A robot servo needs a lower cover that also gives its bracket a second pivot. Datum: the underside, with distances rearward from the output axis.

- Free horn: 6 mm bore, turning on the output axis within 3.5 mm below the underside; held by a 2.6 × 6 mm tapping screw; 14 N sideways.
- The case above starts at 5.5 mm: 41 × 21 mm outside, its front at -9 mm, 1.2 mm walls, and a column of 2 mm radius round each case screw.
- A 1 mm circuit board lies with its lower face at 6.5 mm. Two sockets, 6 × 3.5 mm, hang 4.5 mm below it at 10 mm, 6.25 mm to either side. Their leads must turn away under a flat bracket.
- Motor at 20 mm, 16 mm in diameter: its rear face is at 1.5 mm and its 4 mm bearing boss reaches down to 1.0 mm. Up to 4.5 mm, its front is cut flat at 14.5 mm.
- Four 2 mm case screws on 36 × 16 mm, front pair at -6.5 mm; heads 3 × 0.9 mm must not stand proud.
- The horn's screw must not reach the electronics.
- Yearly need: 30,000.

The axle is moulded in one piece with the cover, in PA6-GF30, so no separate pin has to be fitted. Bending at its root is small: 14 N × 3.5 mm / 19.8 mm³ = 2.5 MPa. A 0.3 mm fillet eases the corner, and the horn's bore needs a chamfer to clear it. The axle is 5.90 mm at its root and, with its draft, 5.84 mm at its end, so a 6 mm bore has at least 0.1 mm of play to turn. A root of the full 6 mm would leave it none there, and only 0.06 mm at the end.

The horn's screw goes into a blind 2.1 mm pilot, 6.5 mm deep. An inner boss closes it with 0.8 mm of resin, keeping screw and chips off the board.

A lip 1 mm high enters the case above and carries the board. Crush ribs take up its play.

The sockets end 2 mm above the underside, so a 9 × 18 mm trough of that depth gives the plugs finger room and lets the leads bend. The windows have 0.15 mm round each socket and flare inward by 10° to guide it.

The floor is 1.2 mm, thinned to 0.8 mm under the motor's boss. Screw heads sit in seats 1.1 mm deep.

CAD program (CadQuery, mm):

```python
"""Bottom case. z = 0 is the underside; x runs rearward from the middle of the case, 11.5 mm behind the output axis."""

import math
import cadquery as cq

LENGTH = 41
WIDTH = 21
CORNER_R = 1
LOWER_SEAM_Z = 5.5
SEAM_BREAK = 0.1
DRAFT = 0.5
SLOPE_H, SLOPE_IN = 2, 0.5  # all round the foot
BOSS_PITCH_X = 36
BOSS_PITCH_Y = 16
OUTPUT_X = -11.5
IDLER_D, IDLER_LEN = 5.9, 3.5  # axle of the free horn, which turns on it with a 6 mm bore
IDLER_PILOT_D, IDLER_PILOT_DEPTH, IDLER_BOSS_D = 2.1, 6.5, 4.6  # for a 2.6 x 6 tapping screw
TROUGH_X, TROUGH_L, TROUGH_W = -2.5, 9, 18  # finger room round the bus plugs; their leads bend in it, under the link's bracket
WALL, THIN_WALL, RIB = 1.2, 0.8, 1
COLUMN_R, ROOM_R, ROOT_R = 2, 0.5, 0.3  # corner columns and inside corners
LIP_PLAY = 0.1
LIP_H = 1
LIP_INSET = 2.1
CRUSH_R, CRUSH_PITCH_X, CRUSH_PITCH_Y = 0.4, 24, 8  # tapered ribs that take up the lips' play
LEAD_IN, SMALL_LEAD_IN = 0.3, 0.15
CASE_SCREW_HOLE, HEAD_SEAT_D, HEAD_SEAT_DEPTH = 2.2, 3.2, 1.1
MOTOR_BOSS_D = 4
SOCKET_L = 6
SOCKET_W = 3.5
SOCKET_H = 4.5
SOCKET_X, SOCKET_Y, WINDOW_GAP, WINDOW_FLARE = -1.5, 6.25, 0.15, 10
MOTOR_PINION, FIRST_WHEEL = (0.3, 8, 0), (0.3, 52, 0.06)
THIRD_PINION, OUTPUT_WHEEL = (0.5, 14, 0), (0.5, 30, 0.04)


def centres(pinion, wheel):
    return pinion[0] * (pinion[1] + wheel[1]) / 2


MIDDLE_X = OUTPUT_X + centres(THIRD_PINION, OUTPUT_WHEEL)
MOTOR_X = MIDDLE_X + centres(MOTOR_PINION, FIRST_WHEEL)
BOARD_Z = LOWER_SEAM_Z + LIP_H
TROUGH_DEPTH = BOARD_Z - SOCKET_H
CORNERS = [(sx * BOSS_PITCH_X / 2, sy * BOSS_PITCH_Y / 2) for sx in (-1, 1) for sy in (-1, 1)]
SOCKETS = [(SOCKET_X, s * SOCKET_Y) for s in (-1, 1)]


def drawn_in(height, angle=DRAFT):
    """How far a wall of this height leans at the given angle."""
    return height * math.tan(math.radians(angle))


def level(z):
    return cq.Location((0, 0, z))


def case_outline(inset):
    """The outside of the case, inset from its size at the seam."""
    return (
        cq.Sketch()
        .rect(LENGTH - 2 * inset, WIDTH - 2 * inset)
        .vertices()
        .fillet(CORNER_R - inset)
    )


def room_outline(inset, corner_r=ROOM_R):
    """The inside of the case, inset from its outer walls and passing round the four corner columns."""
    # the circles start on their outer side, so that no seam falls on the outline
    columns = [cq.Location((x, y, 0), (0, 0, 1), 0 if x > 0 else 180) for x, y in CORNERS]
    return (
        cq.Sketch()
        .rect(LENGTH - 2 * inset, WIDTH - 2 * inset)
        .push(columns)
        .circle(COLUMN_R + inset - WALL, mode="s")
        .reset()
        .vertices()
        .fillet(corner_r)
    )


def cone(x, y, z, bottom_r, top_r, height):
    return cq.Workplane(obj=cq.Solid.makeCone(bottom_r, top_r, height, cq.Vector(x, y, z)))


# walls with a sloping foot, and the lip that enters the case above and carries the board
wall_in = drawn_in(LOWER_SEAM_Z - SLOPE_H)
case = (
    cq.Workplane("XY")
    .placeSketch(
        case_outline(wall_in + SLOPE_IN),
        case_outline(wall_in).moved(level(SLOPE_H)),
        case_outline(0).moved(level(LOWER_SEAM_Z)),
    )
    .loft(ruled=True)
    .faces(">Z")
    .chamfer(SEAM_BREAK)
)
lip = (
    cq.Workplane("XY", origin=(0, 0, LOWER_SEAM_Z))
    .placeSketch(room_outline(WALL + LIP_PLAY))
    .extrude(LIP_H)
    .faces(">Z")
    .chamfer(SMALL_LEAD_IN)
)
case = case.union(lip)

# Two ribs on each side of the lip. They touch the mating wall at their feet, and give way if it is tight.
rib_x, rib_y = (size / 2 - WALL - CRUSH_R for size in (LENGTH, WIDTH))
for x, y in ((CRUSH_PITCH_X / 2, rib_y), (rib_x, CRUSH_PITCH_Y / 2)):
    for sx in (-1, 1):
        for sy in (-1, 1):
            case = case.union(
                cone(sx * x, sy * y, LOWER_SEAM_Z, CRUSH_R, CRUSH_R - LIP_PLAY / 2, LIP_H - SMALL_LEAD_IN)
            )

room_in = drawn_in(BOARD_Z - WALL)
room = (
    cq.Workplane("XY")
    .placeSketch(
        room_outline(LIP_INSET + room_in, ROOM_R - room_in).moved(level(WALL)),
        room_outline(LIP_INSET).moved(level(BOARD_Z)),
    )
    .loft(ruled=True)
    .faces("<Z")
    .fillet(ROOT_R)
)
case = case.cut(room)

# idler axle, with a blind pilot hole that keeps the horn's screw off the board
axle = (
    cone(OUTPUT_X, 0, -IDLER_LEN, IDLER_D / 2 - drawn_in(IDLER_LEN), IDLER_D / 2, IDLER_LEN)
    .faces("<Z")
    .chamfer(LEAD_IN)
)
case = (
    case.union(axle)
    .edges(cq.selectors.NearestToPointSelector((OUTPUT_X, 0, 0)))
    .fillet(LEAD_IN)
)
idler_boss = (
    cq.Workplane("XY", origin=(OUTPUT_X, 0, WALL))
    .circle(IDLER_BOSS_D / 2)
    .extrude(IDLER_PILOT_DEPTH - IDLER_LEN + THIN_WALL - WALL)
)
pilot = (
    cq.Workplane("XY", origin=(OUTPUT_X, 0, -IDLER_LEN))
    .circle(IDLER_PILOT_D / 2)
    .extrude(IDLER_PILOT_DEPTH)
)
case = (
    case.union(idler_boss)
    .cut(pilot)
    .cut(cone(OUTPUT_X, 0, -IDLER_LEN, IDLER_PILOT_D / 2 + LEAD_IN, IDLER_PILOT_D / 2, LEAD_IN))
)

# trough across the underside, with a window for each bus socket; the windows flare inward, as a lead-in
trough_walls = (
    cq.Workplane("XY", origin=(TROUGH_X, 0, WALL))
    .rect(TROUGH_L + 2 * THIN_WALL, WIDTH - 2 * WALL)
    .extrude(TROUGH_DEPTH + RIB - WALL)
)
trough = (
    cq.Workplane("XY", origin=(TROUGH_X, 0, 0))
    .placeSketch(cq.Sketch().rect(TROUGH_L, TROUGH_W).vertices().fillet(ROOM_R))
    .extrude(TROUGH_DEPTH, taper=DRAFT)
)
trough_mouth = cq.selectors.BoxSelector(
    (TROUGH_X - TROUGH_L / 2 - 0.1, -TROUGH_W / 2 - 0.1, -0.1),
    (TROUGH_X + TROUGH_L / 2 + 0.1, TROUGH_W / 2 + 0.1, 0.1),
)
case = case.union(trough_walls).cut(trough).edges(trough_mouth).fillet(LEAD_IN)

window_l, window_w = SOCKET_L + 2 * WINDOW_GAP, SOCKET_W + 2 * WINDOW_GAP
flare = drawn_in(RIB, WINDOW_FLARE)
window = (
    cq.Workplane("XY", origin=(0, 0, TROUGH_DEPTH))
    .rect(window_l, window_w)
    .workplane(offset=RIB)
    .rect(window_l + 2 * flare, window_w + 2 * flare)
    .loft(ruled=True)
)
for x, y in SOCKETS:
    case = case.cut(window.translate((x, y, 0)))

# room for the motor's rear bearing, and seats for the case screws
bearing_room = (
    cq.Workplane("XY", origin=(MOTOR_X, 0, THIN_WALL))
    .circle(MOTOR_BOSS_D / 2 + ROOM_R)
    .extrude(WALL)
)
head_seats = cq.Workplane("XY").pushPoints(CORNERS).circle(HEAD_SEAT_D / 2).extrude(HEAD_SEAT_DEPTH)
screw_holes = cq.Workplane("XY").pushPoints(CORNERS).circle(CASE_SCREW_HOLE / 2).extrude(LOWER_SEAM_Z)
case = case.cut(bearing_room).cut(head_seats).cut(screw_holes)

result = case
```
